At 170 Hz an actuator's tip pushes and pulls a film-hinged link with about 0.23 N, and this panel, one on each face of the film, joins the tip to that film. Measured outward from the body's web, the tip's tenon is centred on 1.5 mm, 0.294 mm thick and 0.6 mm high, with shoulders 1.3 mm high behind it; the bare bending strip of the film starts at 1.80 mm. The panel swings about 0.35 mm each way between two body walls 1.405 mm apart, which it must not touch. Make 40 a year, as light as possible.

The panel has to hold the film flat right up to the bending strip, so its outer edge is at 1.80 mm exactly. I make it 1.3 mm high: that matches the tenon's shoulders, which bear on it, and leaves 0.05 mm to each body wall as it swings.

A mortise takes the tenon with 0.02 mm of glue on each flat side, which also centres the actuator. It is 0.7 mm high, so that its 0.05 mm corner radii lie beyond the tenon's square corners. Even if one panel took the whole force, the bearing stress would be 0.23 / (0.08 x 0.6) = 4.8 MPa, so 0.08 mm carbon-epoxy is ample. It is laser-cut as part of a ply, and the narrowest wall, beside the bending strip, is 0.13 mm.

The part in build123d (millimetres):

```python
"""Tip panel."""

from build123d import *

CARBON = 0.08  # face sheet on each side of the film; in the transmission, with its adhesive
LINK_GAP = 0.1  # the narrow link flexure turns little and must not buckle
EASE = 0.05  # radius of cut inside corners
GLUE = 0.02  # bond line in a slot, a side
ACTUATOR_S = 1.5
CORE, PIEZO = 0.04, 0.127
STACK = CORE + 2 * PIEZO
TENON_W = 0.6
MORTISE = STACK + 2 * GLUE
PIVOT_S = 2.65
LINK_L = 0.8  # between the crank flexure and the link flexure; dead centre lies at 67 degrees of stroke
LINK_S = PIVOT_S - LINK_L
TIP_LINK_S, TIP_LINK_H = 0.95, 1.3


def span(x0, x1, height):
    """A rectangle from x0 to x1, centred on the x axis."""
    with BuildSketch() as outline:
        with Locations(((x0 + x1) / 2, 0)):
            Rectangle(x1 - x0, height)
    return outline.sketch


def mortise():
    """Takes the actuator's tenon."""
    with BuildSketch() as hole:
        with Locations((ACTUATOR_S, 0)):
            RectangleRounded(MORTISE, TENON_W + 2 * EASE, EASE)
    return hole.sketch


with BuildPart() as part:
    with BuildSketch():
        add(span(TIP_LINK_S, LINK_S - LINK_GAP / 2, TIP_LINK_H))
        add(mortise(), mode=Mode.SUBTRACT)
    extrude(amount=CARBON)

result = part.part
```
